A servo motor turns a palletizing robot on its fixed pedestal through this gear, which runs in grease at up to 3,610 rpm with 40 N·m lasting and about 100 N·m at peak. Measured down from the motor's flange face, the 35 mm shaft has a 43 mm shoulder ending at 6 mm, a 10 mm key and an M8 thread in its end at 79 mm; the mating gear has 116 teeth of module 2.5 and 20°, lies from 108 to 138 mm, and its axis is 180 mm away. The pinion goes in with the motor through a 114 mm bore and turns in a chamber 84 mm across that ends at 143 mm, and we need 1,000 a year.

The centre distance fixes the teeth: 2 × 180 / 2.5 − 116 = 28. At 100 N·m they carry 100 / 0.035 = 2.9 kN, reversing at speed, so the pinion is hobbed from case-hardening steel, hardened and ground. The teeth are 34 mm wide, 2 mm more than the gear at each end, and 0.12 mm thin for running play.

The mating gear begins 29 mm beyond the end of the shaft. The pinion is therefore a long sleeve of 134 mm: a 56 mm hub grips 73 mm of shaft, and the teeth sit past it. The hub leaves 7 mm of steel over the keyway, which is broached right through.

An M8 screw draws the sleeve against the shaft's shoulder. Its washer lies in a recess 47 mm across and 16 mm deep in the toothed end, so nothing stands out toward the chamber's floor. About 8 mm remains between recess and tooth roots.

The part in build123d (millimetres):

```python
"""Waist pinion, drawn upward from its toothed end, which lies 140 mm below the motor's flange face."""

import math
from typing import NamedTuple
from build123d import *

class Screws(NamedTuple):
    """One screwed joint. Each place lies on the tapped face, its Z toward the head, which bears at grip."""
    m: int
    length: float
    grip: float
    places: list
    standard: str = "ISO4762"

    @property
    def depth(self):
        return math.ceil(self.length - self.grip + 2 * PITCH[self.m])

    def moved(self, *frames):
        return self._replace(places=[frame * place for frame in frames for place in self.places])


def polar(r, angle):
    return r * math.cos(math.radians(angle)), r * math.sin(math.radians(angle))


def bolt_circle(d, count, z=0, start=0):
    return [Pos(*polar(d / 2, start + 360 * k / count), z) for k in range(count)]


FLIP = Rot(180, 0, 0)
PITCH = {3: 0.5, 4: 0.7, 5: 0.8, 6: 1, 8: 1.25, 10: 1.5, 12: 1.75, 16: 2, 20: 2.5}
CLEARANCE = {3: 3.4, 4: 4.5, 5: 5.5, 6: 6.6, 8: 9, 10: 11, 12: 13.5, 16: 17.5, 20: 22}  # ISO 273 medium
LEAD_IN = 1
WAIST_MODULE = 2.5
WAIST_TEETH = (28, 116)


class Motor(NamedTuple):
    """An AC servo motor, from its flange face: heights are the ends of flange, stator, brake and cap."""
    frame: float
    pilot: float
    shaft: tuple
    key: tuple
    heights: tuple
    screws: Screws

    def draw_screw(self, length, grip):
        """Draws a gear onto the shaft."""
        return Screws(8, length, grip, [Pos(0, 0, -self.shaft[1]) * FLIP])


AXIS_MOTOR = Motor(174, 114.3, (35, 79), (10, 3.3), (18, 170, 215, 270), Screws(12, 35, 18, bolt_circle(200, 4, 0, 45)))
BACKLASH = 0.12
WAIST_PINION = (56, 34, 134, 16)
PINION_WASHER = (CLEARANCE[8], 46, 5)


def turned(profile, at=(0, 0)):
    """A solid of revolution about Z from (diameter, z) corners."""
    return Pos(*at) * Solid.revolve(Face(Wire.make_polygon([(d / 2, 0, z) for d, z in profile])), 360, Axis.Z)


def cut(*solids):
    add(list(solids), mode=Mode.SUBTRACT)


def gear_face(module, teeth):
    """Involute spur teeth of 20 degrees, the first on the X axis."""
    pitch = module * teeth / 2
    base, root, tip = pitch * math.cos(math.radians(20)), pitch - 1.25 * module, pitch + module
    roll = lambda r: math.tan(a := math.acos(min(base / r, 1))) - a
    half = lambda r: math.degrees((math.pi * module / 2 - BACKLASH) / (2 * pitch) + roll(pitch) - roll(r))
    radii = (pitch - 0.8 * module, pitch, tip)
    toe = half(radii[0]) + math.degrees(0.2 * module / root)
    edges = []
    for angle in (360 * k / teeth for k in range(teeth)):
        left, right = ([polar(r, angle + side * half(r)) for r in radii] for side in (-1, 1))
        heel, gap = polar(root, angle + toe), polar(root, angle + 360 / teeth - toe)
        edges += [Edge.make_line(polar(root, angle - toe), left[0]), Edge.make_three_point_arc(*left), Edge.make_line(left[2], right[2]),
                  Edge.make_three_point_arc(*right[::-1]), Edge.make_line(right[0], heel), Edge.make_line(heel, gap)]
    return Face(Wire(edges))


def pinion_bore(motor, sizes):
    (_, _, length, recess), d, wide = sizes, motor.shaft[0], PINION_WASHER[1] + 1
    return [(wide + 2 * LEAD_IN, 0), (wide, LEAD_IN), (wide, recess - 0.5), (wide - 1, recess), (d, recess), (d, length - LEAD_IN), (d + 2 * LEAD_IN, length)]


def key(motor, z0, z1, less=0.0):
    wide, high = motor.key
    return Pos(0, -wide / 2, z0) * Solid.make_box(motor.shaft[0] / 2 + high - less, wide, z1 - z0)


motor = AXIS_MOTOR
module = WAIST_MODULE
teeth = WAIST_TEETH[0]
sizes = WAIST_PINION

hub, width, length, _ = sizes
with BuildPart() as part:
    extrude(gear_face(module, teeth), width, dir=(0, 0, 1))
    add(turned([(0, width), (hub, width), (hub, length - 1), (hub - 2, length), (0, length)]))
    cut(turned([(0, 0), *pinion_bore(motor, sizes), (0, length)]), key(motor, 0, length))

result = part.part
```
